Behind a sweeping roller, a 3 mm rubber flap lines a steel wall and leads debris upward. Design the part that holds the flap's upper edge to the wall.

- Datum: the flap's front face and the floor.
- The flap's top edge is 102 mm up. Screws come through wall and rubber from behind, 95 mm up, on the centre line and 105 mm to each side. They are M4 and stand 4.2 mm out of the rubber.
- The box's side plates are 249 mm apart.
- The roller has a radius of 50 mm. Its axis is 54 mm ahead of the datum and 50 mm up, and rises by 12 mm for transit.
- Grit and litter climb the flap at about 4 m/s and must not catch on this part.
- It has to spread the clamping between the screws.
- Conditions are damp. Make 300 a year.

Debris meets this part from below, so its lower edge decides the shape. I saw it from bevelled aluminium strip, 4.76 mm thick. The bevel thins it to 0.4 mm over the lowest 12 mm, a slope of about 20°, so grit rides over it with almost no step.

The strip runs from 76 to 102 mm up, level with the top of the rubber. It is 248 mm long, which leaves 0.5 mm at each side plate.

Nothing can stand proud on the debris side, so the three holes are tapped M4 in the strip and the screws end inside it. They engage by 4.2 mm, six threads. With the roller raised, at least 5 mm remains between its tufts and the strip. Anodised aluminium suits the damp.

The model, in build123d:

```python
"""Ramp strip. It clamps the flap; its bevel leads the debris on upward."""

from build123d import *

PLATE = 4.76


def grid(us, vs):
    return [(u, v) for u in us for v in vs]


BOX_Y = 124.5
FLAP_SCREW_YS = (-105, 0, 105)
RAMP_TOP = 102
RAMP_SCREW_Z = 95
RAMP_BEVEL = (76, 88)
CUT = Mode.SUBTRACT
FAR = 1000


def across(y=0):
    """The side view's plane at y; its normal points to the left."""
    return Plane.XZ.offset(-y)


def rod(d, ends, places=((0, 0),), axis="z", mode=Mode.ADD):
    """Round bosses along an axis, at places given in the two other coordinates."""
    middle, k = sum(ends) / 2, "xyz".index(axis)
    with Locations(*[(*p[:k], middle, *p[k:]) for p in places]):
        Cylinder(d / 2, abs(ends[1] - ends[0]), rotation=((0, 90, 0), (90, 0, 0), (0, 0, 0))[k], mode=mode)


def bore(d, places=((0, 0),), ends=(-FAR, FAR), axis="z"):
    rod(d, ends, places, axis, CUT)


def outline(corners, plane=Plane.XY):
    """A closed sketch through corners (u, v) or (u, v, radius)."""
    with BuildSketch() as s:
        Polygon(*[c[:2] for c in corners], align=None)
        for u, v, r in (c for c in corners if len(c) == 3):
            fillet(s.vertices().sort_by_distance((u, v, 0))[0], r)
    face = s.sketch.face()
    return plane * (face if face.normal_at().Z > 0 else -face)


RAMP_HALF = BOX_Y - 0.5
RAMP_STRIP = [(0, RAMP_BEVEL[0]), (0, RAMP_TOP), (-PLATE, RAMP_TOP), (-PLATE, RAMP_BEVEL[1]), (-0.4, RAMP_BEVEL[0])]

with BuildPart() as p:
    extrude(outline(RAMP_STRIP, across()), RAMP_HALF, both=True)
    bore(4, grid(FLAP_SCREW_YS, [RAMP_SCREW_Z]), axis="x")

result = p.part
```
